An 11 kg battery, 270 mm wide, 300 long and 140 high, hangs under an outdoor robot. Design the box that holds it and comes down with it. Zero is the middle of the robot's floor, on its underside.

The floor has a window 330 wide and 324 long, and the pack may rise through it by up to 40 mm. M6 threads are at (0, ±195), (±140, ±195) and (±199, ±60). Two straps hold the pack down, with M5 screws at (±149.5, ±110). The pack lies on 3.5 mm of foam, and 22 mm rubber bars steady its ends.

The tyres sweep circles of 200 mm radius about (±325, ±335), up to 70 mm below the floor. Keep the bottom within 125 mm of the floor. Shocks reach 2.4 g, about 260 N from the pack. Spray must stay out, and any water that does get in must drain.

A folded tray with a flange all round suits this: one piece of 2 mm 5052 sheet, laser-cut, bent, welded at the corners and powder coated.

The tray is 366 × 350 mm outside. Lengthwise that leaves 23 mm at each end of the pack for the rubber bars. Across, it leaves 46 mm a side for the strap feet. Its corners stay about 14 mm outside the tyres' 200 mm circles. The bottom lies 112 mm below the floor, so the pack stands about 34 mm up through the window.

The flange makes the outline 422 mm square and gives a gasket an unbroken face outside the window. Ten 6.6 mm holes in it match the floor's threads and keep the gasket pressed on all four sides.

Four 6.4 mm holes in the bottom take pressed-in M5 nuts for the straps. Four 12 mm holes near the corners take one-way drain valves.

The model, in CadQuery:

```python
"""Belly box. Here z = 0 is the underside of its bottom, 112 mm below the floor's underside.
The flange's top is at z = 110.4; the other 1.6 mm are for the gasket and the washers that stop its squeeze."""

import math
import cadquery as cq

SIDES = (1, -1)
CLEAR = {3: 3.4, 4: 4.5, 5: 5.5, 6: 6.6, 8: 9, 10: 11}
CLINCH = {3: (4.2, 6.3, 1.5), 4: (5.4, 7.9, 2), 5: (6.4, 8.7, 2), 6: (8.7, 11, 4)}  # shank, body, height
RIVET_NUT_PROUD = 1.5
SKIN = 1.5
BEAM_Z = 510
CROSS_Y = 195
FLOOR_T = 1.5
FLOOR_Z = BEAM_Z - RIVET_NUT_PROUD - FLOOR_T
BELLY_T, BELLY_SIZE, BELLY_Z, BELLY_FLANGE, BELLY_SCREW_X = 2, (366, 350), 395, 36, (-140, 0, 140)
BELLY_SIDE_FLANGE = 28
FLANGE_SCREW_AT = (199, 60)
BELLY_WASHER = (6.4, 12, 1.6)
DRAIN_AT, DRAIN_D = (163, 155), 12
BATTERY_SIZE = (270, 300, 140)
STRAP_Y = 110
STRAP_FOOT = 22


def grid_of(wide, long, x=0, y=0):
    """The corners of a rectangle about x, y."""
    return [(x + i * wide / 2, y + j * long / 2) for i in SIDES for j in SIDES]


PUNCH = 2 * SKIN  # depth of a hole through one wall

FLANGE_SCREWS = grid_of(2 * FLANGE_SCREW_AT[0], 2 * FLANGE_SCREW_AT[1])
BELLY_SCREWS = [(x, s * CROSS_Y) for x in BELLY_SCREW_X for s in SIDES]
STRAP_X = BATTERY_SIZE[0] / 2 + SKIN + 0.5
STRAP_SCREW_X = STRAP_X + STRAP_FOOT / 2 + SKIN
STRAP_SCREWS = grid_of(2 * STRAP_SCREW_X, 2 * STRAP_Y)
BELLY_RIM = (BELLY_SIZE[0] + 2 * BELLY_SIDE_FLANGE, BELLY_SIZE[1] + 2 * BELLY_FLANGE)
BELLY_TOP = FLOOR_Z - BELLY_WASHER[2]
DRAINS = grid_of(2 * DRAIN_AT[0], 2 * DRAIN_AT[1])

(x, y), (far_x, far_y), depth = [size / 2 for size in BELLY_SIZE], [size / 2 for size in BELLY_RIM], BELLY_TOP - BELLY_Z - BELLY_T
seam = y + BELLY_T - 0.2  # the end flanges fill the corners, and are welded to the side flanges
bend = 2 * BELLY_T  # outer radius of a fold; the inside radius is one thickness
corner = BELLY_T + 0.2  # the walls end short of the open corners by this much


def folded_side(plane, skin, rim, half_bend, half_wall, half_flange):
    """One wall with its folds and flange, drawn in section; skin is its outer face, rim the flange's free edge."""
    t, c = BELLY_T, math.sqrt(0.5)
    low_fold = (
        cq.Workplane(plane)
        .moveTo(skin - bend, 0)
        .threePointArc((skin - bend + bend * c, bend - bend * c), (skin, bend))
        .lineTo(skin - t, bend)
        .threePointArc((skin - bend + t * c, bend - t * c), (skin - bend, t))
        .close()
        .extrude(half_bend, both=True)
    )
    wall = (
        cq.Workplane(plane)
        .moveTo(skin, bend)
        .lineTo(skin, depth - t)
        .threePointArc((skin + t - t * c, depth - t + t * c), (skin + t, depth))
        .lineTo(skin + t, depth + t)
        .threePointArc((skin + t - bend * c, depth - t + bend * c), (skin - t, depth - t))
        .lineTo(skin - t, bend)
        .close()
        .extrude(half_wall, both=True)
    )
    flange = (
        cq.Workplane(plane)
        .moveTo((skin + t + rim) / 2, depth + t / 2)
        .rect(rim - skin - t, t)
        .extrude(half_flange, both=True)
    )
    return low_fold.union(wall).union(flange)


end = folded_side("YZ", y, far_y, x - bend, x - corner, far_x)
side = folded_side("XZ", x, far_x, y - bend, y - corner, seam)

box = (
    cq.Workplane("XY")
    .rect(2 * (x - bend), 2 * (y - bend))
    .extrude(BELLY_T)
    .union(end)
    .union(end.mirror("XZ"))
    .union(side)
    .union(side.mirror("YZ"))
)
box = (
    box.copyWorkplane(cq.Workplane("XY", origin=(0, 0, depth)))
    .pushPoints(BELLY_SCREWS + FLANGE_SCREWS)
    .circle(CLEAR[6] / 2)
    .cutBlind(PUNCH)
)
box = (
    box.copyWorkplane(cq.Workplane("XY"))
    .pushPoints(STRAP_SCREWS)
    .circle(CLINCH[5][0] / 2)
    .cutBlind(PUNCH)
)
box = (
    box.copyWorkplane(cq.Workplane("XY"))
    .pushPoints(DRAINS)
    .circle(DRAIN_D / 2)
    .cutBlind(PUNCH)
)

result = box
```
